A spring balancer's rod must run straight while it is drawn out by 232 mm, and this part guides it. Distances are from the balancer's pivot axis, positive to the rear. The cast housing offers a 70 mm bore from −122 to −85 mm; its front face is at −122 mm. The rod is 40 mm thick and slides in bronze bushes, 48 mm outside and 30 mm long. Friction in the pivots puts about 110 N sideways on the rod's eye, up to 412 mm ahead of the pivot. The eye also holds the balancer level against its own weight, about 105 kg centred 140 mm behind the pivot when the rod is in. The eye is then 180 mm ahead of the pivot and takes 1,030 × 140 / 180 = 800 N; with the rod fully out it takes about 150 N. Around the guide stands a coil spring of 126 mm inside diameter, and the piston comes forward to 112 mm. The inside stays dry apart from dust. Make 3,000 a year.

Side force on a rod that sticks out far is best taken by two bushes well apart. The tube holds one at each end, with centres 152 mm from each other. With the rod in, the front bush then bears at most (800 + 110) × 225 / 152 = 1,350 N, which is 1.1 MPa on 40 × 30 mm. With the rod out it bears about (150 + 110) × 457 / 152 = 780 N.

- It is turned from S355 tube. The loads are low, and all seats are round and on one axis.
- The 70 mm seat is 0.1 mm oversize and pressed in. An 80 mm collar lands on the housing's front face and sets the depth.
- The front bush lies inside this seat, so the press narrows it by about 0.05 mm. A bush finished beforehand would lose half of the rod's 0.1 mm play, and could bind the rod. Both bushes are therefore bought with a 40 mm bore, and reamed to 40.1 mm in one pass once the tube is in the housing. The chips are cleaned out before springs and rod go in.
- Behind the seat the outside drops to 68 mm, so only the last 37 mm needs force.
- The tube ends at 60 mm, 52 mm short of the piston at full stroke.
- Between the bushes the bore is 42 mm. The rod touches bronze only, and the two steps stop the bushes.

CAD program (CadQuery, mm):

```python
"""Guide tube. Guides the rod in two bronze bushes"""

import cadquery as cq

LEAD_IN = 0.5
BALANCER = dict(front=-122, seat=-100)
GUIDE = dict(d=70, collar=80, front=-132, end=60, bore=42, bush=48, length=30, press=0.1)
SPRING_STEP = 5
SPRINGS = ("Outer", "Middle", "Inner")
GUIDE_SEAT_END = BALANCER["seat"] + len(SPRINGS) * SPRING_STEP

g = GUIDE

# Stepped outside, with a lead-in on each square outer corner
tube = (
    cq.Workplane("XY", origin=(0, 0, g["front"]))
    .circle(g["collar"] / 2)
    .extrude(BALANCER["front"] - g["front"])
    .faces("<Z or >Z").edges().chamfer(LEAD_IN)
    .faces(">Z").workplane()
    .circle((g["d"] + g["press"]) / 2)
    .extrude(GUIDE_SEAT_END - BALANCER["front"])
    .faces(">Z").edges().chamfer(LEAD_IN)
    .faces(">Z").workplane()
    .circle((g["d"] - 2) / 2)
    .extrude(g["end"] - GUIDE_SEAT_END)
    .faces(">Z").edges().chamfer(LEAD_IN)
)

# The press narrows the front bush, so both bushes are reamed to 40.1 once the tube is in the housing
tube = (
    tube.faces(">Z").workplane()
    .cboreHole(g["bore"], g["bush"], g["length"])
    .faces("<Z").workplane()
    .hole(g["bush"], BALANCER["front"] + g["length"] - g["front"])
)

# Lead-ins at the ends of the bore, then at the mouths of the bush seats
tube = tube.edges("%CIRCLE").edges(cq.selectors.RadiusNthSelector(0)).chamfer(LEAD_IN)
tube = (
    tube.faces("<Z or >Z").edges("%CIRCLE")
    .edges(cq.selectors.RadiusNthSelector(0))
    .chamfer(LEAD_IN)
)

result = tube
```
